Wires leave a robot's elbow joint along its axis and twist as the joint turns. This part holds them still above the drive board, so that no twist or pull reaches the plugs. Heights are from the board's upper face.

- Two posts tapped M3, 10 mm high, at radius 45 mm and at 90° and 205°.
- The bundle is 3 mm thick and comes up through a Ø14 bore on the axis. It must be held within 1.5 mm of the axis by two cable ties 4 mm apart.
- An encoder ring of Ø35 turns below, up to 7.4 mm high.
- The cap's inside is 32 mm above the board.
- The joint turns 160° each way.
- The plugs pass the bore before this part goes on.
- 5,000 a year are needed.

Two posts to one side of the axis and a bundle on it suggest a small bridge with an upright tab. It is stamped from 1.5 mm galvanised sheet and bent once, which suits the number and needs no finishing.

Two arms, 8 mm wide, run from the posts to a knee 10.5 mm beside the axis, so the bundle rises past them. On the posts the bridge clears the turning ring by 2.6 mm.

The tab is 5 mm wide and its face stands 2.2 mm from the axis. A bundle 3 mm thick tied against it lies 0.7 mm off centre. The tab's top is 16 mm above the bridge's underside, 6 mm below the cap. Its last 3 mm form a hook, 2 mm proud, that stops the ties from sliding off.

The part in CadQuery (millimetres):

```python
"""Medium cable holder. Z is the joint's axis, and z = 0 the bridge's underside, 10 mm above the board's upper face."""

import math
import cadquery as cq

HOLDER_T = 1.5
POST_W, POST_ANGLES = 8, (90, 205, 322)
TAB_W, TAB_HOOK, TAB_HOOK_H, TAB_TIES = 5, 2, 3, 4  # two ties, so far apart, clamp each feed to an upright tab under its hook
HOLDER_BEND, HOLDER_TAB, HOLDER_KNEE = 1.5, 2.2, 10.5  # the holder's tab and the knee of its arms lie so far beside the axis
CLEARANCE = {2.5: 2.9, 3: 3.4, 4: 4.5, 5: 5.5, 6: 6.6, 8: 9}

TIE = 7  # from the cable holder up to the lower tie on its tab
POST_R = 45


def polar(radius, angle):
    return radius * math.cos(math.radians(angle)), radius * math.sin(math.radians(angle))


def tab(plane, length, t):
    """From the origin along X, with the hook that keeps the ties on toward +Y."""
    half, neck = TAB_W / 2, length - TAB_HOOK_H
    return (
        cq.Workplane(plane)
        .polyline([(0, -half), (length, -half), (length, half + TAB_HOOK), (neck, half + TAB_HOOK), (neck, half), (0, half)])
        .close()
        .extrude(t)
        .edges("|X and (not <Z)")
        .fillet(0.9)
    )


def with_tab(piece, root, t, radius, height):
    """A flat piece with a tab bent up from it."""
    x, y = root
    bend = (
        cq.Workplane("YZ", origin=(x, y, 0))
        .moveTo(0, t / 2)
        .rect(TAB_W, t)
        .revolve(90, (0, t + radius), (-1, t + radius))
    )
    upright = cq.Plane(origin=(x + radius + t, y, t + radius), xDir=(0, 0, 1), normal=(-1, 0, 0))
    return piece.union(bend).union(tab(upright, height - t - radius, t))


def cable_holder_flat(root):
    x, y = root
    posts = [polar(POST_R, angle) for angle in POST_ANGLES[:2]]
    flat = (
        cq.Workplane("XY")
        .box(POST_W / 2, TAB_W, HOLDER_T, centered=(False, True, False))
        .translate((x - POST_W / 2, y, 0))
    )
    for px, py in posts:
        dx, dy = px + HOLDER_KNEE, py
        arm = (
            cq.Workplane("XY")
            .center((px - HOLDER_KNEE) / 2, py / 2)
            .slot2D(math.hypot(dx, dy) + POST_W, POST_W, math.degrees(math.atan2(dy, dx)))
            .extrude(HOLDER_T)
        )
        flat = flat.union(arm)
    return flat.faces(">Z").workplane(origin=(0, 0, 0)).pushPoints(posts).hole(CLEARANCE[3])


root = (-HOLDER_TAB - HOLDER_T - HOLDER_BEND, 0)

result = with_tab(cable_holder_flat(root), root, HOLDER_T, HOLDER_BEND, TIE + 1.5 * TAB_TIES + TAB_HOOK_H)
```
